We need the front half of a control box at chest height on a driverless truck. The rear half is a U of sheet: inside width 327 mm, height 191, sides 118 deep at the bottom and 91 at the top, so the face leans back by 8°. Its back wall has screw holes for M4 at ±130 across and ±82.5 up from the centre, reached from behind. The front carries a touch display, body 240 × 160, visible area 216 × 135, with M4 threads at ±114 and ±74, and an emergency stop for a 22.5 mm hole with a 68 mm collar. Two antennas (M12) and a buzzer (22 mm) hang underneath, a signal lamp (M12) stands on top, and two cables enter at the top and one at the bottom. Indoor use, 300 a year.

Everything a fitter needs to reach sits on this half, so it comes off as one unit. One blank of 1.5 mm DC01 is laser-cut with all its openings and bent four times: face, top, bottom, and a 22 mm lip behind each. The U closes the sides, so there are no corner seams to weld. The width is 323.6 mm, which slides in with 1.7 mm a side.

In 1.5 mm sheet an M4 thread would have two turns, so the lips get clinch nuts in 5.4 mm holes. The screws come from behind and leave the face clean.

The display sits 36 mm off centre, with a 218 × 137 opening. That makes room for the stop button at the other end, its collar 17 mm from the opening. Antennas, buzzer, lamp and cable grommets have round holes in bottom and top.

CAD program (CadQuery, mm):

```python
"""Box front, drawn where it sits on the truck: z is the height above the floor, x runs from the face toward the U's back wall, and y = 0 is the middle of the width.
The back wall's outside lies at x = -126, and its centre at z = 1242.5."""

import math
import cadquery as cq


def corners(dx, dy, centre=(0, 0)):
    return [(centre[0] + i * dx, centre[1] + j * dy) for i in (-1, 1) for j in (-1, 1)]


def tan(degrees):
    return math.tan(math.radians(degrees))


EDGE_BREAK = 0.3  # blanks too large to tumble are brushed on both faces, round the outline and in large holes
MAST_X = -100
MAST = 40
MAST_FACE = MAST_X - MAST / 2
BRACKET_T, BOX_T, BOX_HALF, BOX_Z, BOX_DEPTH, BOX_TILT = 6, 1.5, 165, (1147, 1338), 118, 8
BOX_BACK, BOX_MID = MAST_FACE - BRACKET_T, sum(BOX_Z) / 2
BOX_FRONT = [(BOX_BACK - BOX_DEPTH + (z - BOX_Z[0]) * tan(BOX_TILT), z) for z in BOX_Z]
LIP = 22
LIP_SCREWS = corners(130, 82.5, (0, BOX_MID))
SCREEN_AT, SCREEN, SCREEN_SCREWS, BOX_STOP_AT = (36, 0), (218, 137), (114, 74), (-124, 16)  # on the box's face, x to the truck's left
LONG_ANTENNA, SHORT_ANTENNA, BUZZER, BEACON = (-190, 125), (-190, 18), (-185, -100), (-176, 0)
BOX_TOP_WAY, BOX_BOTTOM_WAY = (-146, 30), (-146, 30)
CLEAR = {3: 3.4, 4: 4.5, 5: 5.5, 6: 6.6, 8: 9, 10: 11, 12: 13.5}

BOX_FACE = cq.Plane(
    origin=((BOX_FRONT[0][0] + BOX_FRONT[1][0]) / 2, 0, BOX_MID),
    xDir=(0, -1, 0),
    normal=(-1, 0, tan(BOX_TILT)),
)

(low, high), rear, half, r = BOX_Z, BOX_BACK - BOX_T, BOX_HALF - 2 * BOX_T - 0.2, 2 * BOX_T


def bore(plane, points, diameter):
    """Pins that pass through the sheet whose outside lies on a plane."""
    return cq.Workplane(plane).pushPoints(points).circle(diameter / 2).extrude(2 * BOX_T, both=True)


# the bent sheet, open at both ends and between the lips at the rear
front = (
    cq.Workplane("XZ")
    .polyline([(rear, low), *BOX_FRONT, (rear, high)])
    .close()
    .extrude(half, both=True)
    .edges("|Y")
    .fillet(r)
    .faces("<Y or >Y")
    .shell(-BOX_T)
    .cut(
        cq.Workplane("XY", origin=(rear, 0, BOX_MID))
        .box(4 * BOX_T, 2 * half + 10, high - low - 2 * LIP)
    )
)

# screen opening
screen = cq.Sketch().rect(*SCREEN).vertices().fillet(2)
front = front.cut(
    cq.Workplane(BOX_FACE).center(*SCREEN_AT).placeSketch(screen).extrude(2 * BOX_T, both=True)
)

# break the cut edges on both faces of the sheet, leaving out the bend lines and the edges across the thickness
front = (
    front.edges()
    .filter(
        lambda e: e.Length() > 1.1 * BOX_T
        and (e.Length() < 1.9 * half or low + LIP - 1 < e.Center().z < high - LIP + 1)
    )
    .chamfer(EDGE_BREAK)
)

# holes in the face and the lips
front = (
    front.cut(bore(BOX_FACE, corners(*SCREEN_SCREWS, SCREEN_AT), CLEAR[4]))
    .cut(bore(BOX_FACE, [BOX_STOP_AT], 22.5))
    .cut(bore(cq.Plane.named("YZ", origin=(rear, 0, 0)), LIP_SCREWS, 5.4))
)

# holes in the bottom and the top
for points, diameter, z in (
    ([LONG_ANTENNA, SHORT_ANTENNA], 12.5, low),
    ([BUZZER], 22.5, low),
    ([BOX_BOTTOM_WAY], 16, low),
    ([BEACON], 12.5, high),
    ([BOX_TOP_WAY], 16, high),
):
    front = front.cut(bore(cq.Plane.named("XY", origin=(0, 0, z)), points, diameter))

result = front
```
